- Spacer between a pump's connecting rod and its working diaphragm. On one rod it also clamps the centre of a lower sealing diaphragm.
- Datum: top face of the rod, 22 mm across, with a cup 16 mm wide and 1.5 mm deep and an M6 thread.
- Above: a 12 mm shim 10.5 mm from the datum. The diaphragm's M6 stud pulls the stack together, and its rubber sleeve, 15.6 mm bore, must seal on this part.
- Lower diaphragm: rubber 2 mm thick, with a bead in the cup from 12.4 mm diameter outward. It must not be crushed, and vacuum presses its web up against this part.
- Surrounding ring: 51 mm bore.
- Pull: 171 N, at 45 cycles a second.
- Water and ethanol vapour, which may touch no metal.
- 6,000 a year.

The part sits in vapour and must keep its height under a clamped stud, so I mould it in PPS with 40% glass, which creeps little and resists both vapours.

An 11 mm spigot reaches down to the floor of the rod's cup. The stud clamps plastic on metal there, and the rubber is held in a fixed 2 mm gap however hard the stud is tightened.

A flange 39 mm across spreads over the lower diaphragm. Its underside curves upward with a 12 mm radius, so the web rolls on it and doesn't fold at an edge. It leaves 6 mm to the ring.

The neck above is 16 mm across. The 15.6 mm sleeve stretches over it and keeps vapour away from stud and shim. The mould parts at the flange's rim, and the 6.2 mm bore clears the stud.

The part in CadQuery (millimetres):

```python
"""Rod head."""

import cadquery as cq

web_t = 2
rod_head_h = 10.5
rod_cup_h = 1.5


def turned(profile):
    """Revolves points (radius, height); a third number rounds that corner."""
    points = [point[:2] for point in profile]
    sketch = cq.Sketch().polygon(points + points[:1])
    for r, z, rounding in [point for point in profile if len(point) > 2]:
        corner = cq.selectors.NearestToPointSelector((r, z, 0))
        sketch = sketch.reset().vertices(corner).fillet(rounding)
    return cq.Workplane("XZ").placeSketch(sketch.reset()).revolve(360, (0, 0, 0), (0, 1, 0))


rod_head_r, rod_head_rim_z, rod_head_bore = 19.5, 4.6, 6.2

head = (
    turned([
        (0, -rod_cup_h),
        (5.5, -rod_cup_h),
        (5.55, web_t),
        (15.8, web_t, 12),
        (rod_head_r, rod_head_rim_z),
        (rod_head_r - 0.1, 5.5),
        (8.1, 5.8, 1),
        (8, rod_head_h, 0.5),
        (0, rod_head_h),
    ])
    .faces(">Z")
    .workplane(origin=(0, 0, rod_head_h))
    .hole(rod_head_bore)
)

result = head
```
